This part ties a crane's elbow pin to one plate of the outer arm's fork. There is one above and one below, and they must be identical. Distances are from the elbow's mid-height, along its axis.

- The pin's shank is 50 mm. Its head, or the washer at its other end, is up to 90 mm across and should seat inside the fork plate's hole.
- The needle bearing's inner ring, 50 x 58 mm, ends at 84 mm and is clamped by this part.
- The bearing's fixed sleeve ends at 83.5 mm and must not rub; it is 84 mm outside below, and 120 mm above, where the thrust bearing lies in a trough in its end.
- Above, a thrust washer of 85 x 110 mm, also ending at 84 mm, carries 3 kN.
- The fork plate runs from 105 to 125 mm and has a 145 mm hole. On the lower one, a friction ring with a 187 mm bore lies against its inner face.
- The inner arm's beam ends at 75 mm.

The elbow's 3 kN m of bending reaches this part through the pin. 200 a year.

Pin and fork plate must share one axis, so this is a turned piece: C45, sawn from 190 mm round bar and drilled through, with the 50 mm seat and the pilot cut in one chucking.

The seat is 13 mm deep. The two seats' middles are 181 mm apart, so 3 kN m becomes 16.6 kN on each. Over the 11 mm between chamfers that is 16,600 / (50 x 11) = 30 MPa.

A 144.8 mm pilot fills the fork plate's hole, and a 186 mm flange, 12 mm thick, lies against the plate's inner face. Six 9 mm holes on a 166 mm circle take M8 screws, whose heads still clear the beam. A 92 mm well sinks the pin's head or washer into the plate's thickness.

The inner face is bare. It presses on the bearing's inner ring and, above, on the thrust washer. Between them a groove from 57 to 84 mm across, 2 mm deep, keeps it off the fixed sleeve. Above, the sleeve's rim outside the thrust washer clears the face by 0.5 mm.

The part in OpenSCAD (millimetres):

```openscad
// Elbow housing. The pin's seat in a fork plate. Its face is bare, and relieved over the sleeve's end. That face is z = 0, 84 mm from the elbow's mid-height; z runs outward, to the fork plate.

$fn = 192;
eps = 0.01;

CLEAR_M8 = 9;
LOOSE = 0.4;
ELBOW_BEARING = [50, 72, 22, 58];  // NA4910-2RS
ELBOW_RING_W = 23;                 // its wider inner ring
SLEEVE_L = 167;
FORK_GAP = 210;
FORK_T = 20;
HOUSING_D = 145;
HOUSING_FLANGE = [186, 12];
HOUSING_SCREWS = bolt_circle(166, 6, 30);
HOUSING_BOSS_D = 140;
HOUSING_RELIEF = [57, 84, 2];
HOUSING_WELL_D = 92;
HOUSING_FLOOR = 13;
HOUSING_Z = (SLEEVE_L + ELBOW_RING_W - ELBOW_BEARING[2]) / 2;  // its face lies on the inner ring and, above, on the thrust bearing
HOUSING_BACK = FORK_GAP / 2 - HOUSING_Z;  // where the fork plate lies on it
HOUSING_NECK = HOUSING_BACK - HOUSING_FLANGE[1];

function polar(radius, degrees) = [radius * cos(degrees), radius * sin(degrees)];

function bolt_circle(diameter, count, start = 0) =
    [for (k = [0 : count - 1]) polar(diameter / 2, start + 360 * k / count)];

function toward(p, q, distance) = p + distance * (q - p) / norm(q - p);

// What is revolved about z: corners are [diameter, z], and a third number chamfers that corner.
module half_section(corners) {
    n = len(corners);
    points = [for (c = corners) [c[0] / 2, c[1]]];
    polygon([
        for (i = [0 : n - 1])
            each len(corners[i]) == 3
                ? [toward(points[i], points[(i + n - 1) % n], corners[i][2]),
                   toward(points[i], points[(i + 1) % n], corners[i][2])]
                : [points[i]]
    ]);
}

module drill(places, diameter, depth) {
    for (p = places)
        translate([p[0], p[1], -depth - eps])
            cylinder(d = diameter, h = depth + 2 * eps);
}

module tube(diameter, wall, length) {
    difference() {
        cylinder(d = diameter, h = length);
        translate([0, 0, -eps])
            cylinder(d = diameter - 2 * wall, h = length + 2 * eps);
    }
}

module elbow_housing_blank() {
    flange = HOUSING_FLANGE[0];
    pilot = HOUSING_D - LOOSE / 2;
    bore = ELBOW_BEARING[0];
    top = HOUSING_BACK + FORK_T;
    rotate_extrude()
        half_section([
            [bore, 0, 1],
            [HOUSING_BOSS_D, 0, 3],
            [HOUSING_BOSS_D, HOUSING_NECK],
            [flange, HOUSING_NECK, 0.5],
            [flange, HOUSING_BACK, 0.5],
            [pilot, HOUSING_BACK],
            [pilot, top, 1],
            [HOUSING_WELL_D, top, 1],
            [HOUSING_WELL_D, HOUSING_FLOOR],
            [bore, HOUSING_FLOOR, 1]
        ]);
}

module elbow_housing() {
    inner = HOUSING_RELIEF[0];
    outer = HOUSING_RELIEF[1];
    depth = HOUSING_RELIEF[2];
    difference() {
        elbow_housing_blank();
        translate([0, 0, -eps])
            tube(outer, (outer - inner) / 2, depth + eps);
        translate([0, 0, HOUSING_BACK])
            drill(HOUSING_SCREWS, CLEAR_M8, HOUSING_FLANGE[1]);
    }
}

elbow_housing();
```
